Each retracting leg of a camera drone hangs between two upright cheeks, 24 mm apart inside, and this front one also carries the servo; 600 are needed a year. From the leg's pivot, an M3 screw at (0, 0), with x outward and z up in mm, it takes M3 screws into a mounting block at (−1, 49) and (19, 49), under a plate at z = 53, a crank bush of 20 mm outside diameter at (34.3, 30.1), and M3 servo standoffs at x = 19.65 and 69.15, z = 25.1 and 35.1. A hard landing brings about 270 N to the bush and 170 N to the pivot, while screw heads 5.7 mm across sweep its plane, 28 mm from the crank's axis, from straight below to 69° inward, and 38.7 mm from the pivot, from 46° below x to 15° above. A lock nut hangs from the plate into the cheek's plane at x = 46, down to z = 49, and its screw ends at z = 46.

All the interfaces lie in one plane, so a flat piece does the job: 2 mm G10 laminate, routed. The landing load presses on the bush's 20 mm seat over 20 x 2 = 40 mm², which is 270 / 40 = 7 MPa.

The outline is an L turned upside down. A broad top joins the block's screws to the crank's seat, and a narrow limb runs down the inner side to the pivot. The open space under the top, with a notch in the corner, leaves the paths of the screw heads free; a plain rectangle over the same holes would foul them.

The outer end reaches x = 74 mm, to carry the far pair of servo standoffs. Its top edge slopes down from x = 30 to z = 44.5, which is 1.5 mm below the end of the lock nut's screw. Corners have a 3 mm radius, which the cutter follows. Screw holes are 3.2 mm.

The model, in CadQuery:

```python
"""Servo cheek. The front cheek holds the bush of the crank's barrel, and the servo on four standoffs.
Drawn flat about the leg's pivot: x is outward, y is the brief's z, and the thickness is centred on z = 0."""

import math
import cadquery as cq

CLEAR = {2: 2.2, 2.5: 2.7, 3: 3.2}  # clearance drills
PLATE = 2
ARM_Z, GAP = 325, 24  # arm plane over the floor; room between the centre plates
FLOOR_Z = ARM_Z - GAP / 2
UNDER_Z = FLOOR_Z - PLATE
SLEEVE_D = 21
LEG_L = 276.5
SPLAY = 26.5
HIP_Z = SLEEVE_D / 2 + LEG_L * math.cos(math.radians(SPLAY))
GEAR_TOP = UNDER_Z - HIP_Z
LINK, LINK_LEAN = 31, 14  # the link leans outward from its lug
CRANK = 28
LUG = (37, 11.5)  # link pin on the leg socket: along the leg, outward
BARREL_BUSH_D = 20
BLOCK_START = -12
BLOCK_H = 8
BLOCK_SIDE_SCREWS = (-1, 19)
CHEEK = [(30, GEAR_TOP), (BLOCK_START, GEAR_TOP), (BLOCK_START, 2), (-6, -7.5), (6, -7.5), (8, 3), (4, 16), (4, 24)]
SERVO_CHEEK = [(11.5, 24), (15, 15.5), (74, 15.5), (74, 44.5), (44, 44.5)]
SERVO_CASE = (40.4, 20)
SERVO_NOSE = 10.1
SERVO_HOLES = (49.5, 10)


def polar(r, angle):
    return r * math.cos(math.radians(angle)), r * math.sin(math.radians(angle))


def turned(point, angle):
    x, y = polar(1, angle)
    return point[0] * x - point[1] * y, point[0] * y + point[1] * x


def four(x, y):
    return [(x, y), (-x, y), (-x, -y), (x, -y)]


LUG_PIN = turned(LUG, SPLAY - 90)
KNEE_PIN = tuple(a + b for a, b in zip(LUG_PIN, polar(LINK, 90 - LINK_LEAN)))
SERVO_AT = (KNEE_PIN[0], KNEE_PIN[1] + CRANK)
SERVO_MIDDLE = SERVO_NOSE - SERVO_CASE[0] / 2
SERVO_SPOTS = [(SERVO_MIDDLE + x, y) for x, y in four(SERVO_HOLES[0] / 2, SERVO_HOLES[1] / 2)]
EAR_SPOTS = [(SERVO_AT[0] - x, SERVO_AT[1] + z) for x, z in SERVO_SPOTS]
BLOCK_SPOTS = [(x, GEAR_TOP - BLOCK_H / 2) for x in BLOCK_SIDE_SCREWS]

result = (
    cq.Workplane("XY")
    .polyline(CHEEK + SERVO_CHEEK)
    .close()
    .extrude(PLATE / 2, both=True)
    .edges("|Z")
    .fillet(3)
    .faces(">Z")
    .workplane(origin=(0, 0, 0))
    .pushPoints([(0, 0)] + BLOCK_SPOTS + EAR_SPOTS)
    .hole(CLEAR[3])
    .pushPoints([SERVO_AT])
    .hole(BARREL_BUSH_D)
)
```
